- Needed: 2,000 a year, for the left side of a powered hip exoskeleton.
- It holds the hip drive on the end of the frame and passes 12 N m about the hip axis.
- Datum: hip axis; x forward, y up.
- Frame end: flat inner side, toward the wearer, three M4 threads at x −53, −42, −31, y 64.5.
- Drive: 41 mm nose through the plate; M3 threads at radius 25.5, at 40, 130, 220, 265, 310 and 355°.
- Two stop bushes with 6.4 mm spigots at the same radius, at 85 and 175°.
- A cover liner lies flat on the wearer's side, so nothing may stand proud there. Its M3 screws come in at (−16, 46) and (−39, 23).
- A cover boss 9.4 mm across passes through at (−30, 38).
- Ahead of the axis there is room to a radius of 33 mm. Sweat gets in.

All interfaces lie in one plane, so a flat plate does the job: 3.42 mm 7075-T6 sheet, laser cut, then drilled and countersunk, and black anodised against sweat.

The torque leaves through three screws 11 mm apart. The outer two take 12 / 0.022 = 545 N each. An M4 countersink is 2.35 mm deep and leaves 1.07 mm of straight hole. Even if only that land bore the load, it would see 545 / (4 × 1.07) = 127 MPa, which suits this strong alloy. The countersinks keep the wearer's side flush.

A ring of 31 mm radius surrounds the 41.2 mm bore and runs by tangents into the tail. The bushes get 6.5 mm holes, and the liner's screws get M3 threads in the plate. A slot 17 mm wide clears the cover's boss.

The part in build123d (millimetres):

```python
"""Left hip bracket."""

from functools import cache
from math import acos, atan, cos, degrees, hypot, radians, sin
from build123d import *

def sind(angle):
    return sin(radians(angle))


def cosd(angle):
    return cos(radians(angle))


def polar(radius, angle):
    return radius * cosd(angle), radius * sind(angle)


FLEXION, EXTENSION = 110, 30
CLOCK = 90 + (FLEXION - EXTENSION) / 2   # the drive's x axis points away from the middle of the swing
ARM_SCREWS = ((-30, 38), (-52, 86), (-80, 86))
PLATE_T = 3.42
ROD_Z = 64.5
ROD_BRACKET_SCREWS = (-53, -42, -31)
LINER_SCREWS = ((-16, 46), (-39, 23))
BRACKET_R, BRACKET_TAIL, BRACKET_TAIL_H, BRACKET_HOLE = 31, (-60, -23), 15, 17
NOSE_D = 41
MOUNT_R, MOUNT_ANGLES, STOP_ANGLES = 25.5, (0, 90, 135, 180, 225, 270), (45, -45)
STOP_HOLE = 6.5
CLEARANCE = {2.5: 2.9, 3: 3.4, 4: 4.5}
COUNTERSINK = {3: 6.9, 4: 9.2}       # ISO 10642 heads, 0.1 under the face
MOUNT_SCREWS, STOP_SCREWS = ([polar(MOUNT_R, CLOCK + angle) for angle in angles] for angles in (MOUNT_ANGLES, STOP_ANGLES))


def bracket_outline():
    (rear, front), top = BRACKET_TAIL, ROD_Z + BRACKET_TAIL_H / 2
    corners = ((front, top), (rear, top), (rear, top - BRACKET_TAIL_H))
    tangents = [polar(BRACKET_R, degrees(atan(y / x)) + 180 + way * degrees(acos(BRACKET_R / hypot(x, y)))) for (x, y), way in ((corners[0], -1), (corners[2], 1))]
    with BuildSketch() as outline:
        with BuildLine():
            Polyline(tangents[0], *corners, tangents[1])
            ThreePointArc(tangents[1], (0, -BRACKET_R), tangents[0])
        make_face()
        fillet([outline.vertices().sort_by_distance(corner)[0] for corner in corners], 5)
        Circle(NOSE_D / 2 + 0.1, mode=Mode.SUBTRACT)
        SlotCenterPoint(Vector(ARM_SCREWS[0]) + Vector(polar(3, CLOCK)), Vector(ARM_SCREWS[0]), BRACKET_HOLE, mode=Mode.SUBTRACT)
    return outline.sketch


@cache
def make_left_hip_bracket():
    """Flat, x forward and y up from the hip axis; the countersunk face, toward the wearer, is on top."""
    with BuildPart() as bracket:
        extrude(bracket_outline(), PLATE_T, dir=(0, 0, 1))
        with Locations(*[(x, y, PLATE_T) for x, y in MOUNT_SCREWS]):
            CounterSinkHole(CLEARANCE[3] / 2, COUNTERSINK[3] / 2, counter_sink_angle=90)
        with Locations(*[(x, ROD_Z, PLATE_T) for x in ROD_BRACKET_SCREWS]):
            CounterSinkHole(CLEARANCE[4] / 2, COUNTERSINK[4] / 2, counter_sink_angle=90)
        with Locations(*STOP_SCREWS):
            Hole(STOP_HOLE / 2)
        with Locations(*LINER_SCREWS):
            Hole(3 / 2)
    return bracket.part


result = make_left_hip_bracket()
```
